- Fixed housing of a propeller motor: holds stator and bearings, and bolts to a beam.
- Datum: the beam's face, 25 wide. Four M4 screws come through it on 34 x 12, with 6 of thread beyond the face.
- Two bearings, 10 x 22 x 6. Below the lower one, a retainer and screw head need 5.3.
- Stator: bore 30 with a flat 14 from the axis; iron from 14.5 to 32.5. Windings reach 4 beyond each end, between radii 24 and 34.
- The turning parts: a ring of 85 outside from height 13.5, and a roof at 42.
- Thrust 140 N either way; torque 5.3 N m.
- Cooling air must reach the windings, and their three leads, each 5 thick, must pass out through the base beside the beam. Dry hall.
- 160 a year.

The bearings and stator must share one axis, so base and post are one piece, turned from 6061 bar. At 160 a year a casting wouldn't pay, since its seats and threads would still have to be cut.

The post is 30 outside and 41 high, 1 under the roof. The bearings press in from its two ends against shoulders 22 apart. The lower one starts at 7, which leaves room for retainer and screw head above the beam. A flat milled 14 from the axis stops the stator turning; below it a 34 collar sets the iron's height.

The disc is 85 across and ends at 12.5, 1 below the ring. A groove down to 8 clears the windings by 2.5, and eight milled slots, 20 x 13, open its floor to the air. The three leads, 10.8 across as a bundle, leave through one of them beside the beam. The underside is coned outside a 60 foot.

The M4 threads are 7.5 deep, in solid metal between bearing and groove. In a dry hall the aluminium can stay bare.

CAD program (build123d, mm):

```python
"""Motor base."""

from build123d import *

MOTOR_D = 85
MOUNT_PITCH = (34, 12)  # four M4 on a 36 circle
MOUNT_HOLES = [(i * MOUNT_PITCH[0] / 2, j * MOUNT_PITCH[1] / 2) for i in (-1, 1) for j in (-1, 1)]
MOUNT_THREAD, MOUNT_DRILL = 7.5, 10
BASE_FOOT_D, BASE_CONE, BASE_H = 60, 7.5, 12.5
RECESS_Z, RECESS_IN_D, RECESS_OUT_D = 8, 46, 78  # room for the windings
VENTS, VENT_R, VENT_L, VENT_W = 8, 32, 20, 13
COLLAR_D, POST_D, POST_H, POST_FLAT = 34, 30, 41, 14  # stator seat with a flat against turning
BEARING_OD = 22
BEARING_W = 6
BEARING_Z = (7, POST_H - BEARING_W)
BEARING_SEAT_D = BEARING_OD - 0.01
SHOULDER_D = 19
IRON_Z = 14.5
LEAD_IN = 0.5


def tube_section(plane, d, bore):
    with BuildSketch(plane) as section:
        Circle(d / 2)
        Circle(bore / 2, mode=Mode.SUBTRACT)
    return section.sketch


def half_section(*points):
    """A profile of (radius, z) points, to be revolved about Z."""
    with BuildSketch(Plane.XZ) as section:
        Polygon(*points, align=None)
    return section.sketch


r, seat, c = MOTOR_D / 2, BEARING_SEAT_D / 2, LEAD_IN
low, high = BEARING_Z[0] + BEARING_W, BEARING_Z[1]
with BuildPart() as base:
    revolve(half_section(
        (seat + c, 0), (BASE_FOOT_D / 2, 0), (r, BASE_CONE), (r, BASE_H), (COLLAR_D / 2, BASE_H), (COLLAR_D / 2, IRON_Z),
        (POST_D / 2, IRON_Z), (POST_D / 2, POST_H - c), (POST_D / 2 - c, POST_H), (seat + c, POST_H), (seat, POST_H - c),
        (seat, high), (SHOULDER_D / 2, high), (SHOULDER_D / 2, low), (seat, low), (seat, c)))
    extrude(tube_section(Plane.XY.offset(RECESS_Z), RECESS_OUT_D, RECESS_IN_D), BASE_H, mode=Mode.SUBTRACT)
    with BuildSketch():
        with PolarLocations(VENT_R, VENTS, 180 / VENTS):
            SlotOverall(VENT_L, VENT_W, rotation=90)
    extrude(amount=RECESS_Z, mode=Mode.SUBTRACT)
    with Locations((POST_FLAT, 0, IRON_Z)):
        Box(POST_D, POST_D, POST_H, align=(Align.MIN, Align.CENTER, Align.MIN), mode=Mode.SUBTRACT)
    with Locations(*MOUNT_HOLES):
        Hole(2, MOUNT_THREAD)
        Hole(1.65, MOUNT_DRILL)

result = base.part
```
